Behind the lamp in a robot's open-fronted head stands a wall that carries the lamp's board and anchors two leads. Its datum is its centre, seen from the front. The side walls, 60 mm high, have inner faces at x ±29 and slots 8.25 × 3.25 mm at heights ±14, through 3 mm. Floor and roof end just in front of it, at heights −27 to −24 and 24 to 27. Two notches in the floor's rear edge, 14 mm wide and centred at x −15 and 6.5, leave 5.5 mm free in front of the wall for the ties and a lead. The lamp board hangs on two M3 screws at x ±10, height 15, and other boards with screws 20 mm apart should fit on the same 10 mm pitch. Nylon ties 2.5 mm wide must hold the leads at height −25, at x −15 and x 5, as the head swings quickly from side to side. Pupils build it without glue. Volume is 1,500 a year.

One pattern of holes can serve boards and ties alike. I lay a field of 3.5 mm square holes at 10 mm pitch, five across and six high, centred on the wall. Rows then fall at heights ±5, ±15 and ±25. The lamp's screws use the row at 15. The ties go round webs of the lowest row, which are 6.5 mm wide and centred at x −15 and 5 as asked.

The wall is 57.6 × 60 mm, as tall as the side walls and 0.2 mm clear of each. Two 8 mm tabs a side reach through the slots. Once the side walls are screwed to floor and roof, the tabs can't leave, so this wall needs no screws of its own.

It is flat and full of small holes, which suits a laser and 3 mm birch plywood.

The model, in FreeCAD:

```python
"""Head back."""

import FreeCAD as App
import Part
from FreeCAD import Vector

PLY = 3  # birch plywood
LEAD_IN = 0.5  # chamfer on each tab
TAB = 8  # tabs of plates and head back
PANEL_GAP = 0.2  # at edges that no screw draws up
GRID, GRID_HOLE = 10, 3.5  # square holes that take M3
HEAD_W, HEAD_H = 64, 60
HEAD_INNER = HEAD_W - 2 * PLY
HEAD_TAB_PITCH = 28
BACK_GRID = (5, 6)


def tabs(places, width):
    """Tabs through a wall, each centred on that wall's inner face, with lead-in corners."""
    x, y = PLY, width / 2
    corners = [(x, y - LEAD_IN), (x - LEAD_IN, y), (LEAD_IN - x, y), (-x, y - LEAD_IN)]
    corners += [(-u, -v) for u, v in corners]
    outline = Part.makePolygon([Vector(u, v, 0) for u, v in corners + corners[:1]])
    tab = Part.Face(outline).extrude(Vector(0, 0, PLY))
    return [tab.translated(place) for place in places]


def grid(columns, rows):
    x = -(columns - 1) * GRID / 2 - GRID_HOLE / 2
    y = -(rows - 1) * GRID / 2 - GRID_HOLE / 2
    return [
        Part.makeBox(GRID_HOLE, GRID_HOLE, PLY + 2, Vector(x + i * GRID, y + j * GRID, -1))
        for i in range(columns)
        for j in range(rows)
    ]


width = HEAD_INNER - 2 * PANEL_GAP
back = Part.makeBox(width, HEAD_H, PLY, Vector(-width / 2, -HEAD_H / 2, 0))
places = [
    Vector(x * HEAD_INNER / 2, y * HEAD_TAB_PITCH / 2, 0) for x in (-1, 1) for y in (-1, 1)
]
back = back.fuse(tabs(places, TAB)).removeSplitter()
back = back.cut(grid(*BACK_GRID))

result = back
Part.show(result)
```
